Below its waist, our charging cabinet has slanted front corners that hold the charging plugs. Design the right one.

The datum is the front edge of the side wall's outer face, at the floor sheet. The floor's outline runs from there to a corner 153.3 mm forward and 71.5 inward, a slant of 25°, then to 167.3 forward and 101.5 inward. The side wall has a flange 25 deep at the datum. The front frame's edge lies 101.5 inward, its rear face 132 forward. A door closes in front of it, with its edge 3 mm further inward. The waist pieces start 849 up.

A moulded holster bowl fits from behind: mouth 142 x 220, centred 85 along the slant and 692 up. Its flange has holes for M4 at ±50 and ±121. Plugs pull square to the slant with under 100 N.

Outdoors, road salt. 800 a year.

The piece has to follow the floor's outline, hold a bowl and join three neighbours, so I fold it from one 2 mm sheet of electro-galvanised DC01 steel with three bends. The two front corners then need no welds; the corner at the side wall is a seam, welded and ground flush. It is laser cut, and powder coated with the body. Welding and grinding take the zinc off the seam, so against road salt the seam must get a zinc-rich primer before the powder.

The rear flange is 25 mm deep and lies against the side wall's flange, which gives the seam a stiff double edge. At the front the sheet turns back 35 mm to the frame. This return receives the frame's edge and covers the edge of the door.

The bowl's window, 142 x 220 mm with 12 mm corners, takes most of the 169 mm slant. Strips of 14 and 13 mm remain beside it, and the bends next to them keep them straight.

Four 4 mm holes take pressed-in M4 studs, flush on the outside. The paint covers them, so none of the bowl's fastenings shows on the cheek or can be undone from the street. The holster inside the bowl has four screws of its own, whose heads do show.

The model, in build123d:

```python
"""Lower cheek right.

x runs forward from the cabinet's back, y to the right from its middle as seen from the front, z up from the ground.
The brief's datum is at (360, 400, 121).
"""

from functools import cache
from math import cos, radians, sin, tan
from build123d import *

Z = Vector(0, 0, 1)
BOTH = (-1, 1)  # left, right
T = 2  # sheet of body and doors; all bends have an inside radius of one thickness
HALF = 400
SEAM_X = 360  # between side wall and cheek
RETURN = 25
CHEEK_X, SLANT, BEVEL = 480, 25, 30  # front corner, slant of cheek and bevel, width of the bevel
SLOPE = tan(radians(SLANT))
FRONT_X = 494
WAIST = (CHEEK_X - SEAM_X) / (1 / SLOPE - SLOPE)  # the front narrows by this on each side
WAIST_Z = 1150
WAIST_H = 360
WAIST_LOW = WAIST_Z - WAIST_H / 2
LOW_HALF = HALF - WAIST
PLINTH_H = 118
FLOOR_T = 3
FLOOR_Z = PLINTH_H + FLOOR_T
JAMB_Y = HALF - RETURN
BOWL_ALONG = 85
BOWL_Z = 813
BOWL_MOUTH = (142, 220)
BOWL_STUDS = [(a * 50, b * 121) for a in BOTH for b in BOTH]


def plan(z=0):
    """Sketch plane (x, y), facing up."""
    return Plane.XY.offset(z)


def about(centre, points):
    return [(centre[0] + u, centre[1] + v) for u, v in points]


def outline(on, points):
    """A face through corners (u, v) or (u, v, radius)."""
    with BuildSketch(on) as sketch:
        Polygon(*[p[:2] for p in points], align=None)
        for u, v, radius in (p for p in points if len(p) > 2):
            fillet(sketch.vertices().sort_by_distance((u, v, 0))[0], radius)
    return sketch.sketch


def oblong(on, w, h, r=0, at=((0, 0),)):
    with BuildSketch(on) as sketch:
        with Locations(*at):
            if 2 * r == w == h:
                Circle(w / 2)
            elif 2 * r >= min(w, h):
                SlotOverall(max(w, h), min(w, h), rotation=90 * (h > w))
            elif r:
                RectangleRounded(w, h, r)
            else:
                Rectangle(w, h)
    return sketch.sketch


def circles(on, d, at=((0, 0),)):
    with BuildSketch(on) as sketch:
        with Locations(*at):
            Circle(d / 2)
    return sketch.sketch


def prism(on, points, length, mode=Mode.ADD):
    extrude(outline(on, points), length, dir=on.z_dir, mode=mode)


def fold(on, points, t, length, r=None):
    """A folded sheet: one face runs through the points, the metal lies to their left."""
    r, line = r or t, [Vector(p) for p in points]
    normals = [Z.cross(b - a).normalized() for a, b in zip(line, line[1:])]
    near, far = [], []
    for p, before, after in zip(line, normals[:1] + normals, normals + normals[-1:]):
        q, turn = p + (before + after) * t / (1 + before.dot(after)), before.cross(after).Z
        radii = ((), ()) if abs(turn) < 1e-9 else ((r + t,), (r,)) if turn > 0 else ((r,), (r + t,))
        near.append((p.X, p.Y, *radii[0]))
        far.append((q.X, q.Y, *radii[1]))
    prism(on, near + far[::-1], length)


def holes(on, d, depth, at=((0, 0),)):
    extrude(circles(on, d, at), depth, mode=Mode.SUBTRACT)


def windows(on, w, h, depth, r=0, at=((0, 0),)):
    extrude(oblong(on, w, h, r, at), depth, mode=Mode.SUBTRACT)


def bevel_x(y):
    """The front corners lie in one plane on each side, from the plinth to the roof."""
    return CHEEK_X + (HALF - y) * SLOPE


SIN, COS = sin(radians(SLANT)), cos(radians(SLANT))
CHEEK_PLANE = Plane((SEAM_X, HALF, 0), (COS, -SIN, 0), (-SIN, -COS, 0))  # on the outside of the slant, facing inward
NOSE = [(SEAM_X, HALF), (bevel_x(LOW_HALF), LOW_HALF), (bevel_x(LOW_HALF - BEVEL), LOW_HALF - BEVEL)]


@cache
def make_right_lower_cheek():
    with BuildPart() as part:
        fold(plan(FLOOR_Z), [(FRONT_X - T, LOW_HALF - BEVEL), *NOSE[::-1], (SEAM_X, JAMB_Y)], T, WAIST_LOW - FLOOR_Z)
        windows(CHEEK_PLANE, *BOWL_MOUTH, T, 12, [(BOWL_ALONG, BOWL_Z)])
        holes(CHEEK_PLANE, 4, T, about((BOWL_ALONG, BOWL_Z), BOWL_STUDS))  # flush studs under the paint
    return part.part


result = make_right_lower_cheek()
```
